This part closes the rear end of a light 10 mm air cylinder and brings air to the piston, at up to 0.7 MPa. Measured from the tube's end face, the tube (10 mm inside, 11 outside) reaches forward over the part and its last 1.5 mm can be rolled inward; an 8 x 1 mm O-ring seals inside it; and a 9 mm bumper on the piston lands 4.2 mm ahead, with a 6.1 mm hub, its edge chamfered by 0.15 mm, 1.2 mm behind the bumper's face, and a rivet head 4.2 mm across that stands 0.4 mm past the hub; both must stay clear until the bumper has given 1.5 mm. A speed controller with an M5 stud 4.4 mm long and a 7.2 mm gasket sits 4.5 mm behind the tube's end, on a face 6 mm from the axis, and is tightened to 1.5 N m; yearly need 20,000.

Aluminium keeps it light, and 12 mm square bar gives the port's face without milling. Turned to 14 mm over the corners, the bar keeps flats 7.2 mm wide, just enough for the gasket. The block is 9.5 mm long.

The spigot is 9.95 mm across and 4.2 long, so its end is the bumper's landing. Beside the block lies a groove 9 mm across, with a slope up to 1.5 mm, for the rolled tube. The O-ring's groove has an 8.4 mm root: the gap to the tube is 0.8 mm, so the 1 mm cord is squeezed by about a fifth.

A 2.5 mm passage runs 9.5 mm in from the spigot and meets the port, which is drilled 7 mm deep and so crosses the axis. The stud ends 1.6 mm from the axis and leaves the passage open. A 90 degree countersink, 6.6 mm wide, lets the hub in, so metal meets only after the bumper has given 1.6 mm.

The model, in OpenSCAD:

```openscad
// Head cover. z runs forward from its rear face, so the tube's end face is at z = 9.5; the port faces +y.

$fn = 96;
eps = 0.01;

EDGE = 0.3;  // broken edges and lead-ins
SLIP = 0.05;
M5 = [5, 0.8];
BORE = 10;
REAR_D = 14;
REAR_AF = 12;
REAR_L = 9.5;
REAR_PORT = 5;
// M5 x 0.8 pneumatic port
PORT_DRILL = M5[0] - M5[1];
PORT_TAP_L = 5.7;
PORT_DRILL_L = 7;
SPIGOT_D = BORE - SLIP;
SPIGOT_L = 4.2;
// groove that the tube's end is rolled into
CRIMP_D = 9;
CRIMP_FLAT = 0.6;
CRIMP_L = 1.5;
// the O-ring's groove: root diameter, distance from the block, width
GASKET_ROOT = 8.4;
GASKET_AT = 2.1;
GASKET_W = 1.3;
// from the rear port to the piston
PASSAGE_D = 2.5;
PASSAGE_L = 9.5;
HUB_ROOM_D = 6.6;  // countersink in the spigot, which clears the piston's hub

// A round piece, from the corners of its half section as [diameter, z].
module turned(corners) {
    rotate_extrude()
        polygon([for (c = corners) [c[0] / 2, c[1]]]);
}

// A square groove about z.
module groove(d, root, z, width) {
    turned([
        [root, z - width / 2],
        [d, z - width / 2],
        [d, z + width / 2],
        [root, z + width / 2]
    ]);
}

// Corners of a cover's spigot on a block that ends at z: the crimp groove, and a lead-in for the tube.
function spigot(z) = [
    [CRIMP_D, z],
    [CRIMP_D, z + CRIMP_FLAT],
    [SPIGOT_D, z + CRIMP_L],
    [SPIGOT_D, z + SPIGOT_L - EDGE],
    [SPIGOT_D - 2 * EDGE, z + SPIGOT_L]
];

function block(d, length) = [
    [d - 2 * EDGE, 0],
    [d, EDGE],
    [d, length - EDGE],
    [d - 2 * EDGE, length]
];

// Passage down from z = 0, with a 90 degree countersink.
module passage() {
    translate([0, 0, -PASSAGE_L])
        cylinder(h = PASSAGE_L + eps, d = PASSAGE_D);
    translate([0, 0, -HUB_ROOM_D / 2])
        cylinder(h = HUB_ROOM_D / 2 + eps, r1 = 0, r2 = HUB_ROOM_D / 2 + eps);
}

// Port down from z = 0: the tap drill, and the thread at its major diameter.
module port() {
    translate([0, 0, -PORT_DRILL_L])
        cylinder(h = PORT_DRILL_L + eps, d = PORT_DRILL);
    translate([0, 0, -PORT_TAP_L])
        cylinder(h = PORT_TAP_L + eps, d = M5[0]);
}

end = REAR_L + SPIGOT_L;

difference() {
    intersection() {
        turned(concat([[0, 0]], block(REAR_D, REAR_L), spigot(REAR_L), [[0, end]]));
        cube([REAR_AF, REAR_AF, 3 * end], center = true);
    }
    groove(BORE, GASKET_ROOT, REAR_L + GASKET_AT + GASKET_W / 2, GASKET_W);
    translate([0, 0, end])
        passage();
    translate([0, REAR_AF / 2, REAR_PORT])
        rotate([-90, 0, 0])
            port();
}
```
